When a cryopump warms up, the gas it held must escape through a small relief valve before 20 kPa above atmosphere. You are designing the valve's moving part; the yearly need is 300.

The stainless body has a web 6 mm thick with a 4 mm guide hole through its centre and vents round it. Take the web's outer face as datum. The seat is a flat ring 1 mm above it, round a bore of 20.3 mm. A shroud of 33 mm bore surrounds the seat and ends 7 mm above the datum; the part must stay inside it when 2 mm open.

An FKM O-ring, 18 mm bore and 2 mm cord, must travel with your part without falling off, and be squeezed by no more than 25%. On the far side of the web a spring, 18 mm long when fitted, pushes a collar 1 mm thick against a 3.2 mm DIN 6799 clip on your stem, with about 5 N. The valve works dry.

Dry sliding in a stainless guide rules out a stainless stem, which could gall, so the poppet is phosphor bronze, turned from bar in one piece.

A 28 mm disc, 2 mm thick, covers the O-ring. Below it the ring is stretched over a 19 mm root, behind a 20 mm lip that keeps it captive. The lip dips into the 20.3 mm bore and lands on the web. That stop leaves 1.5 mm between disc and seat, so the cord is squeezed by 25% and no further, however hard the atmosphere presses.

The ring seals at about 21 mm, an area of 346 mm². Against 5 N of spring, the valve should open near 5 / 346 = 0.0145 MPa, or 14.5 kPa.

The stem is 3.95 mm thick. Its clip groove starts 25 mm below the datum: 6 mm of web, 18 mm of spring and 1 mm of collar. Fully open, the disc's top is 6.5 mm above the datum, still inside the shroud.

The model, in FreeCAD:

```python
"""Relief poppet. Its O-ring is stretched into a groove, behind a lip that dips below the seat."""

import FreeCAD as App
import Part
from FreeCAD import Vector

PLAY = 0.05  # on diameter, in sockets, registers and guides
EDGE = 0.5
GLAND = {1.5: (1.15, 2), 2: (1.5, 2.65), 3: (2.3, 4)}  # O-ring cord: depth and width of its room
CLIP_GROOVE = 3.2
CLIP_ROOM = 0.7
RELIEF_WEB = 6
SEAT_ROOT = 19
SEAT_W = 1.85
SEAT_LIP = 20
SEAT_STEP = 1
POPPET_D = 28
POPPET_T = 2
SEAT_H = SEAT_STEP + GLAND[2][0]
STEM_D = 4
SPRING_L = 18
SLEEVE_T = 1


def boss(d, z0, z1, edge=0):
    """A round boss from z0 up to z1, with its lower rim chamfered by edge."""
    shape = Part.makeCylinder(d / 2, z1 - z0, Vector(0, 0, z0))
    if edge:
        rim = [e for e in shape.Edges if abs(e.CenterOfMass.z - z0) < 0.001]
        shape = shape.makeChamfer(edge, rim)
    return shape


clip = -RELIEF_WEB - SPRING_L - SLEEVE_T
poppet = boss(POPPET_D, SEAT_H, SEAT_H + POPPET_T)
seat = boss(SEAT_ROOT, SEAT_H - SEAT_W, SEAT_H)
lip = boss(SEAT_LIP, 0, SEAT_H - SEAT_W, 0.2)
stem = boss(STEM_D - PLAY, clip, 0)
neck = boss(CLIP_GROOVE, clip - CLIP_ROOM, clip)
tip = boss(STEM_D - PLAY, clip - 3, clip - CLIP_ROOM, EDGE)

result = poppet.multiFuse([seat, lip, stem, neck, tip]).removeSplitter()
Part.show(result)
```
